The little finger of a prosthetic hand has a hard painted cover that slips on smooth objects. It needs a soft gripping surface. Datum: the finger's last joint; x to the tip at 37.5 mm, z toward the gripping side.

- Finger surface on that side: z 6.8 at x 20, z 8.1 at x 27.5, then a rounded tip that ends at about z 5.7. It is about 12 mm wide.
- Grip needed on the last 20 mm, including the upper half of the tip, for pinching small things.
- The cover will be cut to whatever bed this part needs, but a steel core lies below z 2.4 as far as x 16.
- The part is bonded on and must touch an object before the cover does.
- Load: 49 N pressed on it, 10 mm from the tip.
- Skin oil, daily rubbing. 150 a year.

NBR grips well and stands skin oil. A pad this small can be pressed from a weighed charge of rubber in a simple mould.

The outside follows the finger's surface but stands 0.3 mm proud, so rubber meets the object first. The underside is one smooth curve, straight across the finger. That makes the bed easy to form in the cover and gives the glue a broad face.

The bed starts at x 17.5 with an upright step, 2 mm deep and within 10 degrees of square to the surface, so the pad ends there with a full edge 2.3 mm thick. If the curve ran out through the surface instead, at about 45 degrees, the rubber would taper to nothing, and its last 0.3 mm would overhang the cover as a thin lip that can peel. The bed keeps about the step's depth as far as x 24.5, then drops away from the surface toward the tip. Along both sides, proud rubber over the bed's whole width would leave a like lip, which would overhang the cover by about 0.4 mm at x 24.5. So the pad is only 9.8 mm wide. Its sides stand upright on the bed, up to 0.2 mm inside the bed's edges, and are about 0.6 mm high at x 24.5. Only round the tip, from about x 32, does the rubber reach up to 0.3 mm past the cover, so that it meets an object first. The bed meets the surface nearly square there, so that edge doesn't taper. The rubber is about 2.4 mm thick at x 24.5 and 3.6 mm at x 32.5, where pinching needs the most give. At the end it runs out over the upper half of the rounded tip.

The part in CadQuery (millimetres):

```python
"""Short tip pad."""

import math
import cadquery as cq

PAD_PROUD = 0.3
DISTAL = {"Long": (48, 26), "Medium": (42.5, 23), "Short": (37.5, 20)}  # length, pad
DISTAL_ROWS = [(-0.03, 6.8, -7.5, 6.2, 2.4, 3.2), (0.08, 6.7, -7.2, 6.2, 2.4, 3.1), (0.33, 5.7, -5.7, 5.4, 2.4, 2.7), (0.56, 6, -5.7, 5.5, 2.4, 2.5),
               (1, 5.55, -5.2, 5.3, 2.3, 2.4)]
TIP_BEND = 0.15
TIP_DOME = 10
TIP_BED_HEEL, TIP_BED_TOE = [(0, 3.45), (2.5, 3.5), (7, 3.3)], [(-5, 1.3), (2, -0.1)]  # the first point is the foot of the heel's upright step
TIP_PAD_W = 9.8  # the pad's sides stand just inside the bed's edges, so that no lip overhangs the cover


def section(x, y0, y1, z0, z1, n_up, n_down, mid):
    """A rounded outline across x."""
    y, half, count, edges = (y0 + y1) / 2, (y1 - y0) / 2, 12, []
    for high, power in ((z1 - mid, n_up), (z0 - mid, n_down)):
        turns = [k * math.pi / 400 for k in range(401)]
        fine = [cq.Vector(x, y + half * math.copysign(abs(math.cos(t)) ** (2 / power), math.cos(t)), mid + (high * math.sin(t) ** (2 / power) if 0 < k < 400 else 0)) for k, t in enumerate(turns)]
        run = [0]
        for a, b in zip(fine, fine[1:]):
            run.append(run[-1] + (b - a).Length)
        spots = [(sum(r <= s for r in run) - 1, s) for s in (run[-1] * k / count for k in range(1, count))]
        points = [fine[i] + (fine[i + 1] - fine[i]) * ((s - run[i]) / (run[i + 1] - run[i])) for i, s in spots]
        ways = [cq.Vector(0, 0, way * high).normalized() * (run[-1] / count) for way in (1, -1)]
        edges.append(cq.Edge.makeSpline([fine[0], *points, fine[-1]], tangents=ways, parameters=list(range(count + 1)), scale=False))
    return cq.Wire.assembleEdges(edges)


def even(rows, count):
    """Rows at even steps, on curves that pass through the given ones and never overshoot them."""
    steps = [math.hypot(b[0] - a[0], max(abs(v - u) for u, v in zip(a[1:5], b[1:5]))) for a, b in zip(rows, rows[1:])]
    rates = [[(v - u) / h for u, v in zip(a, b)] for a, b, h in zip(rows, rows[1:], steps)]
    slopes = [rates[0], *([2 * p * q / (p + q) if p * q > 0 else 0 for p, q in zip(a, b)] for a, b in zip(rates, rates[1:])), rates[-1]]
    out = []
    for i in range(count):
        s, k = i * sum(steps) / (count - 1), 0
        while k < len(steps) - 1 and s > steps[k]:
            s, k = s - steps[k], k + 1
        t, h = s / steps[k], steps[k]
        out.append([(1 + 2 * t) * (1 - t) ** 2 * a + t * (1 - t) ** 2 * h * p + t * t * (3 - 2 * t) * b + t * t * (t - 1) * h * q for a, b, p, q in zip(rows[k], rows[k + 1], slopes[k], slopes[k + 1])])
    return out


def skin(rows, wall=0, dome=0, count=20, rise=lambda x: 0):
    """A smooth solid through the rows, less a wall all round; dome closes its far end over that length, and rise bends it."""
    def inward(k, i):
        a, b = rows[max(k - 1, 0)], rows[min(k + 1, len(rows) - 1)]
        return wall * min(math.hypot(1, (b[i] - a[i]) / (b[0] - a[0])), 2.2)
    rows = [[r[0], r[1] + inward(k, 1), r[2] - inward(k, 2), r[3] + inward(k, 3), r[4] - inward(k, 4), *r[5:8]] for k, r in enumerate(rows)]
    if dome:
        x, y0, y1, z0, z1, n_up, n_down, mid = rows.pop()
        for f in (1, 0.99, 0.97, 0.93, 0.87, 0.8, 0.7, 0.6, 0.5, 0.4, 0.3, 0.2, 0.12):
            rows.append([x - wall - (dome - wall) * (1 - math.sqrt(1 - f * f)), y0 * f, y1 * f, mid + (z0 - mid) * f, mid + (z1 - mid) * f, n_up, n_down, mid])
    return cq.Solid.makeLoft([section(*r).moved(cq.Location(cq.Vector(0, 0, rise(r[0])))) for r in even(rows, count)])


def distal_rise(size, x):
    """How far the fingertip's fixed bend has lifted its middle line at x."""
    length = DISTAL[size][0]
    return TIP_BEND * length * max(0, (x / length - 0.2) / 0.8) ** 1.7


def distal_skin(size, wall=0):
    length = DISTAL[size][0]
    rows = [(share * length, -half, half, z0, z1, above, below, (z0 + z1) / 2) for share, half, z0, z1, above, below in DISTAL_ROWS]
    return skin(rows, wall, TIP_DOME, 28, lambda x: distal_rise(size, x))


def tip_bed(size):
    length, pad = DISTAL[size]
    stations = [(length - pad + dx, dz) for dx, dz in TIP_BED_HEEL] + [(length + dx, dz) for dx, dz in TIP_BED_TOE]
    return [(x, distal_rise(size, x) + dz) for x, dz in stations]


def tip_patch(size, width=20):
    """All that lies above the fingertip pad's bed, which is cut right across the cover; the pad itself is narrower."""
    bed = tip_bed(size)
    return (
        cq.Workplane("XZ")
        .moveTo(*bed[0])
        .spline(bed[1:], includeCurrent=True)
        .lineTo(bed[-1][0], 20)
        .lineTo(bed[0][0], 20)
        .close()
        .extrude(width / 2, both=True)
    )


size = "Short"

pad = cq.Workplane(obj=distal_skin(size, -PAD_PROUD)).intersect(tip_patch(size, TIP_PAD_W))

result = pad
```
